An underwater vehicle's flooded tail is closed by two half-skins that meet on the vertical centre plane. The port one is wanted here. Datum: the hull's axis at the tail's front edge, x aft.

- Flush at the front with a tube 340 mm outside and 330 mm inside.
- Closed at x 1,022 by a collar piece about 93 mm across.
- Two fin stocks leave it at x 800, 45° above and below horizontal. Their bushes, with 18 mm flanges, go in from outside after the halves are joined.
- Two frames are bonded inside it: a ring at x 0 to 12, which is bolted to the hull, and a tail frame at x 660 to 836, which carries the fins and the drive, about 12 kg in all. Only the skin joins the two.
- Deck openings, 142 mm wide across both halves, at x 210 to 325 and 380 to 620. A keel opening of the same width at x 30 to 260.
- Smooth flow to a propeller behind it, at up to 2 m/s.
- It drains when lifted. Depth puts no pressure difference on it.
- Three a year and three starboard halves, on a small tool budget.

The propeller works in the flow that leaves this skin, so the taper comes first. The radius falls along a cubic whose slope grows steadily and ends at 0.22, about 12°, with no step at the front edge.

The skin keeps its shape and also carries the drive and the fins. Lifted full, with their 12 kg at about x 650 and some 45 kg of water at about x 370, the tail puts about 240 N m on its front edge. At x 210 to 260, where deck and keel are both open, the side walls of the two halves keep a section modulus of about 200,000 mm³. Even the full 240 N m gives only 1.2 MPa there, against about 40 MPa at yield, so thermoformed ABS suits it. The wall is 5 mm, to match the tube in front. Over the half-round the sheet stretches to about 1.6 times its area, so it must start at 8 mm or more, and the 5 mm is a mean. The half draws off its form without undercut, and the starboard half comes off the same form.

Each deck and keel opening is routed 71 mm deep from the seam edge, so the two halves complete it. A 55 mm bridge stays between the deck openings.

The holes for the stocks are 18.5 mm, wide enough for the bush flanges to pass from outside. Drains of 16 mm at x 352, 740 and 860 are set 20 mm off the centre plane, clear of the cemented edge.

CAD program (CadQuery, mm):

```python
"""Port tail shell. Here x runs from the vehicle's nose, so the brief's x 0 lies at 2240; y is to starboard, z up."""

import cadquery as cq

HULL_R, HULL_LENGTH = 170, 3265
TAIL_START = 2240
TAIL_R, TAIL_SLOPE, TAIL_EDGE = 46, 0.22, 3
TAIL_END = HULL_LENGTH - TAIL_EDGE
WALL = 5
BOND = 0.15
HATCHES, HATCH_W, CORNER = [(2450, 2565), (2620, 2860)], 142, 6
TAIL_KEEL_HATCH = (2270, 2500)
TAIL_DRAINS = (2592, 2980, 3100)
DRAIN_D = 16
DRAIN_Y = 20
FIN_X = 3040
BUSH_FLANGE_D = 18
UP = (0, 0, 1)


def bore(at, along, d, depth):
    """A drilled hole: its mouth, its way in, its diameter and its full depth."""
    way = cq.Vector(*along).normalized()
    return cq.Solid.makeCylinder(d / 2, depth + 1, cq.Vector(*at) - way * 0.5, way)


def plan(span, width, corner, height, z=0):
    """An opening in the deck, seen from above."""
    return (
        cq.Workplane("XY")
        .box(span[1] - span[0], width, height, centered=(True, True, False))
        .edges("|Z")
        .fillet(corner)
        .translate((sum(span) / 2, 0, z))
    )


def tail_radius(x):
    """Myring's cubic."""
    run, drop, s = HULL_LENGTH - TAIL_START, HULL_R - TAIL_R, max(x - TAIL_START, 0)
    return HULL_R - (3 * drop / run - TAIL_SLOPE) * s**2 / run + (2 * drop / run - TAIL_SLOPE) * s**3 / run**2


def meridian(depth):
    """Half the tail's long section, from the skin down to that depth."""
    stations = [TAIL_START + k * (HULL_LENGTH - TAIL_START) / 5 for k in range(6)]
    outer = cq.Edge.makeSpline(
        [cq.Vector(x, 0, tail_radius(x)) for x in stations],
        tangents=[cq.Vector(1, 0, 0), cq.Vector(1, 0, -TAIL_SLOPE).normalized()],
        scale=False,
    )
    inward = cq.Vector(0, -depth, 0)
    inner = cq.Edge.makeSpline(
        [outer.positionAt(k / 8) + outer.tangentAt(k / 8).cross(inward) for k in range(9)],
        tangents=[outer.tangentAt(0), outer.tangentAt(1)],
        scale=False,
    )
    return cq.Wire.assembleEdges(
        [
            outer,
            cq.Edge.makeLine(outer.endPoint(), inner.endPoint()),
            inner,
            cq.Edge.makeLine(inner.startPoint(), outer.startPoint()),
        ]
    )


def tail_holes(side):
    stocks = [bore((FIN_X, side * 68, up * 68), (0, -side, -up), BUSH_FLANGE_D + 0.5, 14) for up in (1, -1)]
    return stocks + [bore((x, side * DRAIN_Y, -tail_radius(x) - 1), UP, DRAIN_D, 16) for x in TAIL_DRAINS]


side = -1

zone = (
    cq.Workplane("XY")
    .box(TAIL_END - TAIL_START - 2 * BOND, 2 * HULL_R + 2, 2 * HULL_R + 2, centered=(False, True, True))
    .translate((TAIL_START + BOND, 0, 0))
)

half = (
    cq.Workplane("XZ")
    .add(meridian(WALL))
    .toPending()
    .revolve(180, (0, 0, 0), (-side, 0, 0))
    .intersect(zone)
)
for hatch in HATCHES:
    half = half.cut(plan(hatch, HATCH_W, CORNER, HULL_R))
half = half.cut(plan(TAIL_KEEL_HATCH, HATCH_W, CORNER, HULL_R + 1, z=-HULL_R - 1))
for hole in tail_holes(side):
    half = half.cut(cq.Workplane(obj=hole))

result = half
```
